The still housing of a flat servo motor bolts to a robot link at its rear face (datum, heights forward) with eight M6 screws on an 85 mm circle. It holds a stator of 97 mm bore from 9 to 28 mm, keyed 8.9 × 1.5 mm, and draws off 40 W; a 124.4 mm rotor, entering from the front, turns round it. A 37 × 7 mm bearing starts at 3.5 mm, on a 1.5 mm spring. At 43 mm comes a cover with a 125 mm spigot, twelve M2.5 screws and a 2 mm dowel on a 130 mm circle. Behind, a circuit board sits at -5 mm on four M2 screws (61 mm circle), under a cap of 68 mm bore with four M2.5 (62 mm circle); two lead plugs, the larger 11.5 × 4.7 mm, must pass through, and then a grommet made for a 15 × 6 mm slot in a 2 mm wall, with lips of 17.4 × 8.4 mm, goes round the leads. On the side opposite the leads, two 1.6 mm pegs of the board's bus socket reach 1 mm forward of the board, 30.4 mm out and 8.75 mm to either side. It bears 10 N m and 1,560 N at 55.5 mm, indoors; 400 a year.

Heat and load both have to reach the link, so wall, floor, stator seat and bearing tube are one piece of 6061-T6. At 400 a year a casting mould would weigh on each part; bar is turned, then milled. Mouth and bearing seat are cut in one chucking, which keeps them in line.

The stator seat is 96.9 mm across, leaving 0.05 mm a side for adhesive. Bosses 10.5 mm across rise to 11.5 mm and hold 8 mm of M6 thread without breaking through. The wall's bore is 132.8 mm, 4.2 mm clear of the rotor. Only from 35.3 mm up do lugs come inward for the cover's screws, and a T-slot cutter clears the space below them.

The floor is 2 mm thick, with a 15 × 6 mm slot for the plugs and the grommet. A collar behind it carries board and cap. Two bands outside have five shallow cooling grooves each.

CAD program (build123d, mm):

```python
"""Base. The housing: a cup with two bands of cooling grooves, the stator's seat and the rear bearing's tube inside, and the driver's collar behind."""

from math import cos, radians, sin, tan
from build123d import *

LEAD_IN, EDGE = 0.5, 0.3  # chamfers at seats, and at small edges
SLIP = 0.04
GLUE = 0.1
PITCH = {2: 0.4, 2.5: 0.45, 4: 0.7, 5: 0.8, 6: 1}
SCREW = 2.5
SCREW_THREAD, SCREW_DRILL = 6.1, 6.8  # depths of its blind holes
DOWEL, DOWEL_L, DOWEL_PROUD, DOWEL_ROOM = 2, 6, 2, 0.5  # ISO 2338 m6: it clocks the front cover
DOWEL_SEAT = DOWEL_L - DOWEL_PROUD
DOWEL_CORE = 1.85
DOWEL_DRILL = 5.5
BODY_D, PLATE_D, FACE_D, BEVEL_H, PLATE_H = 138, 135, 120, 2.5, 6
Z_FRONT = 49
Z_COVER = Z_FRONT - PLATE_H
MOUNT = 6
MOUNT_N = 8
MOUNT_MOUTH = 6.2
MOUNT_BOSS_D = 10.5
REAR_PCD, REAR_ANGLE, REAR_THREAD, REAR_DRILL = 85, 22.5, 8, 9.5  # rear: 8 x M6, where heads and washers clear the driver cover
RIM_N = 12
RIM_PCD = 130
RIM_ANGLE = 15
POCKET_R = 4.5  # corners of the milled pockets
REAR_OD = 37
FLOOR_T = 2
STATOR_BORE = 97
Z_STACK = 9
KEY_W = 9
KEY_ANGLE = 180
MOUTH_D = 125
WALL_CHAMFER = (BODY_D - PLATE_D) / 2
BAND_W, WAIST_D, GROOVES, GROOVE_W, GROOVE_DEPTH = 12, 135.6, 5, 0.6, 0.5
BANDS = (PLATE_H + WALL_CHAMFER, Z_COVER - WALL_CHAMFER - BAND_W)
GROOVE_AT = [band + BAND_W * k / (GROOVES + 1) for band in BANDS for k in range(1, GROOVES + 1)]
WALL_BORE, SCALLOP_D, LUG_D, LUG_R, Z_LUGS, DOWEL_ANGLE = 132.8, 132.4, 6, 5.7, 35.3, 90  # lugs for the rim screws and the dowel
TUBE_D, TUBE_BORE, SEAT_BORE, SHOULDER_D, Z_SEAT, Z_BOSS = 40, 30, 93, 99.4, 28, 11.5
CHANNEL_D, Z_LEDGE = 123, 3.5
COLLAR_D, COLLAR_BORE, COLLAR_H = 68, 57, 5  # it lifts the bus plug clear of a 6 mm mounting plate
PASSAGE_R, PASSAGE_L, PASSAGE_W = 29, 15, 6  # wide enough for both plugs to pass
CAP_N = 4
CAP_PCD = 62
CAP_ANGLE = 45
LEAD_NOTCH_W = 19
BOARD_SCREW = 2
BOARD_PCD = 61
BOARD_ANGLES = (32, 148, 212, 328)
BUS_AT = (23.2, 0)
BUS_PEG_ROOM = (2.5, 1.5)
BUS_PEGS = ((7.18, -8.75), (7.18, 8.75))


def polar(radius, angle):
    return radius * cos(radians(angle)), radius * sin(radians(angle))


def spigot(d, start, end, chamfer=LEAD_IN):
    """An outside diameter with its lead-in at start."""
    return [(d / 2 - chamfer, start), (d / 2, start + (chamfer if end > start else -chamfer)), (d / 2, end)]


def bore(d, start, end, chamfer=LEAD_IN):
    """An inside diameter with its lead-in at start."""
    return [(d / 2 + chamfer, start), *spigot(d, start, end, chamfer)[1:]]


def plain(d, start, end):
    return [(d / 2, start), (d / 2, end)]


WAIST_RAMP = (BODY_D - WAIST_D) / 2
BASE_WAIST = plain(WAIST_D, BANDS[1] - WAIST_RAMP, BANDS[0] + BAND_W + WAIST_RAMP)
BASE_FRONT = [*spigot(BODY_D, Z_COVER, BANDS[1], WALL_CHAMFER), *BASE_WAIST, *plain(BODY_D, BANDS[0] + BAND_W, BANDS[0])]
BASE_REAR = [*spigot(COLLAR_D - SLIP, -COLLAR_H, 0), (FACE_D / 2, 0), *plain(PLATE_D, BEVEL_H, PLATE_H), (BODY_D / 2, BANDS[0])]
BASE_FRONT_BORE = [*bore(MOUTH_D, Z_COVER, Z_SEAT), *bore(REAR_OD + SLIP / 2, Z_SEAT, FLOOR_T), *plain(TUBE_BORE, FLOOR_T, LEAD_IN)]  # 37 H7
BASE_REAR_BORE = [*plain(COLLAR_BORE, -COLLAR_H, 0), (TUBE_BORE / 2 + LEAD_IN, 0), (TUBE_BORE / 2, LEAD_IN)]
STATOR_SEAT = [*spigot(STATOR_BORE - GLUE, Z_SEAT, Z_STACK), *plain(SHOULDER_D, Z_STACK, FLOOR_T)]


def half_section(front, rear, rear_bore, front_bore=()):
    """The face that the four contours of a turned piece enclose."""
    points = dict.fromkeys((round(r, 4), round(z, 4)) for r, z in (*rear, *front[::-1], *front_bore, *rear_bore[::-1]))
    with BuildSketch(Plane.XZ) as section:
        Polygon(*points, align=None)
    return section.sketch


def blind_hole(d, depth, core, drilled, mouth):
    """A tapped or reamed hole below z = 0, with its chamfer and the drill's point."""
    with BuildPart() as hole:
        with BuildSketch(Plane.XZ):
            Polygon((0, 0), *bore(d, 0, -depth, (mouth - d) / 2), *plain(core, -depth, -drilled), (0, -drilled - core / 2 * tan(radians(20))), align=None)
        revolve(axis=Axis.Z)
    return hole.part


def tapped_hole(d, thread, drilled, mouth=None):
    return blind_hole(d, thread, d - PITCH[d], drilled, mouth or d + EDGE)


def dowel_hole():
    """Reamed H7."""
    return blind_hole(DOWEL, DOWEL_SEAT + DOWEL_ROOM, DOWEL_CORE, DOWEL_DRILL, DOWEL + EDGE)


def spaced(count, first=0):
    """The angles of evenly spaced holes."""
    return [first + 360 * k / count for k in range(count)]


def room_round_posts(d, pcd, angles, post_d, corner):
    """A round room with screw posts that blend into its wall."""
    with BuildSketch() as room:
        Circle(d / 2)
        with Locations(*[polar(pcd / 2, angle) for angle in angles]):
            Circle(post_d / 2, mode=Mode.SUBTRACT)
        fillet([v for v in room.vertices() if abs(v.Y) > 1], corner)
    return room.sketch


def lug_room():
    return room_round_posts(SCALLOP_D, RIM_PCD, [*spaced(RIM_N, RIM_ANGLE), DOWEL_ANGLE], LUG_D, LUG_R)


def boss_room():
    return room_round_posts(SEAT_BORE, REAR_PCD, spaced(MOUNT_N, REAR_ANGLE), MOUNT_BOSS_D, POCKET_R)


section, lugs, bosses = half_section(BASE_FRONT, BASE_REAR, BASE_REAR_BORE, BASE_FRONT_BORE), lug_room(), boss_room()
rim_hole, mounting_hole, pin_hole = tapped_hole(SCREW, SCREW_THREAD, SCREW_DRILL), tapped_hole(MOUNT, REAR_THREAD, REAR_DRILL, MOUNT_MOUTH), dowel_hole()
with BuildPart() as base:
    revolve(section, Axis.Z)
    with BuildSketch(Plane.XZ):  # cooling grooves
        with Locations(*[(BODY_D / 2, z) for z in GROOVE_AT]):
            Rectangle(2 * GROOVE_DEPTH, GROOVE_W)
    revolve(axis=Axis.Z, mode=Mode.SUBTRACT)
    with BuildSketch(Plane.XZ):  # room for stator and rotor, over a channel for the coil ends and leads
        Polygon(*STATOR_SEAT, *plain(CHANNEL_D, FLOOR_T, Z_LEDGE), *plain(WALL_BORE, Z_LEDGE, Z_LUGS), (STATOR_BORE / 2, Z_LUGS), align=None)
    revolve(axis=Axis.Z, mode=Mode.SUBTRACT)
    with BuildSketch(Plane.XY.offset(Z_LUGS)):  # scallops between the lugs
        add(lugs)
    extrude(amount=Z_COVER - Z_LUGS, mode=Mode.SUBTRACT)
    with BuildSketch(Plane.XY.offset(Z_BOSS)):  # room between tube and seat
        Circle(SEAT_BORE / 2)
        Circle(TUBE_D / 2, mode=Mode.SUBTRACT)
    extrude(amount=Z_SEAT - Z_BOSS, mode=Mode.SUBTRACT)
    with BuildSketch(Plane.XY.offset(FLOOR_T)):  # and round the mounting bosses
        add(bosses)
        Circle(TUBE_D / 2, mode=Mode.SUBTRACT)
    extrude(amount=Z_BOSS - FLOOR_T, mode=Mode.SUBTRACT)
    with BuildSketch(Plane.XY.offset(FLOOR_T)):  # keyway
        with PolarLocations(STATOR_BORE / 2, 1, KEY_ANGLE):
            Rectangle(KEY_W, KEY_W)
    extrude(amount=Z_SEAT, mode=Mode.SUBTRACT)
    with BuildSketch():  # gap in the collar for the grommet
        with PolarLocations(COLLAR_D / 2, 1, KEY_ANGLE):
            Rectangle(LEAD_NOTCH_W, LEAD_NOTCH_W)
    extrude(amount=-COLLAR_H, mode=Mode.SUBTRACT)
    with BuildSketch():  # lead passage
        with PolarLocations(PASSAGE_R, 1, KEY_ANGLE):
            SlotOverall(PASSAGE_L, PASSAGE_W, rotation=90)
    extrude(amount=FLOOR_T, mode=Mode.SUBTRACT)
    with Locations((0, 0, Z_COVER)):
        with PolarLocations(RIM_PCD / 2, RIM_N, RIM_ANGLE):
            add(rim_hole, mode=Mode.SUBTRACT)
        with Locations(polar(RIM_PCD / 2, DOWEL_ANGLE)):
            add(pin_hole, mode=Mode.SUBTRACT)
    with Locations(Rot(180, 0, 0)), PolarLocations(REAR_PCD / 2, MOUNT_N, REAR_ANGLE):
        add(mounting_hole, mode=Mode.SUBTRACT)
    with PolarLocations(CAP_PCD / 2, CAP_N, CAP_ANGLE):
        Hole(SCREW / 2)
    with Locations(*[polar(BOARD_PCD / 2, a) for a in BOARD_ANGLES]):
        Hole(BOARD_SCREW / 2)
    with BuildSketch(Plane.XY.offset(-COLLAR_H)):  # room for the bus socket's pegs
        with Locations(BUS_AT), Locations(*BUS_PEGS):
            Circle(BUS_PEG_ROOM[0] / 2)
    extrude(amount=BUS_PEG_ROOM[1], mode=Mode.SUBTRACT)

result = base.part
```
